- Anchors the two lid hinges of a benchtop spin coater under the thin rear edge of its deck, and holds the top of the rear panel.
- Datum: the rear edge of the deck's underside, at mid-width.
- Deck: aluminium sheet, 2 mm; the rail is joined to it for good.
- Hinges: leaves 2 mm thick on the deck, each with three M3 screws from above, 10.5 mm forward of the datum at x ±51, ±74 and ±97.
- Rear panel: 1.5 mm sheet against the deck's rear edge, with M3 screws from behind at x ±74, 15.5 mm below the datum.
- Room: a drip well's wall stands 30.5 mm forward; the case's sides lie at x ±124.
- Worst load: a hand pushes the open lid against its stops with 15 N, 0.25 m from the hinges. That is 3.8 N m on the pair, prising the leaves up about the deck's rear edge.
- One per machine, 300 a year.

Screws from above and from behind need threads in two faces at right angles, which a length of standard angle offers without any tooling. It is 6063 aluminium, so it can be welded to the deck.

Each hinge takes 1.9 N m. With the screws 10.5 mm from the edge about which the leaf tips, that is 1.9 / 0.0105 = 180 N, or 60 N a screw. The deck alone would give an M3 thread four turns; the rail's 5 mm gives ten.

The legs are 25 mm. The upper one stays 5.5 mm clear of the drip well, and the lower one reaches past the panel's screws, 15.5 mm down. The length of 230 mm carries the rail 18 mm beyond the outermost hinge screws, and stiffens the deck's edge between the hinges.

The rail is sawn and welded in first, then drilled and tapped through the deck, so its threads line up with the deck's holes.

CAD program (CadQuery, mm):

```python
"""Hinge rail. Origin: the middle of its heel, under the deck's rear edge."""

import cadquery as cq

DEPTH = 312
DECK_Z = 187.5
STEEL_T = 1.5  # base, rear panel and brackets, and their inner bend radius
HOOD_T = 2  # the deck's sheet
BACK_Y = DEPTH - STEEL_T  # the rear panel's inner face
RAIL_L, RAIL_LEG, RAIL_T = 230, 25, 5  # angle under the hinges
RAIL_SCREW_Z = 170
HINGE_X = 74
HINGE_HOLE_Y, HINGE_HOLE_PITCH = 16, 23
HINGE_Y = DEPTH + 4
HINGE_SCREWS = [(s * HINGE_X + k * HINGE_HOLE_PITCH, HINGE_Y - HINGE_HOLE_Y) for s in (-1, 1) for k in (-1, 0, 1)]

rail = (
    cq.Workplane("YZ")
    .polyline([(0, 0), (-RAIL_LEG, 0), (-RAIL_LEG, -RAIL_T), (-RAIL_T, -RAIL_T), (-RAIL_T, -RAIL_LEG), (0, -RAIL_LEG)])
    .close()
    .extrude(RAIL_L / 2, both=True)
    .copyWorkplane(cq.Workplane("XY"))
    .pushPoints([(x, y - BACK_Y) for x, y in HINGE_SCREWS])
    .hole(3)  # M3
    .copyWorkplane(cq.Workplane("XZ", origin=(0, -RAIL_T, 0)))
    .pushPoints([(s * HINGE_X, RAIL_SCREW_Z - DECK_Z + HOOD_T) for s in (-1, 1)])
    .hole(3)  # M3
)

result = rail
```
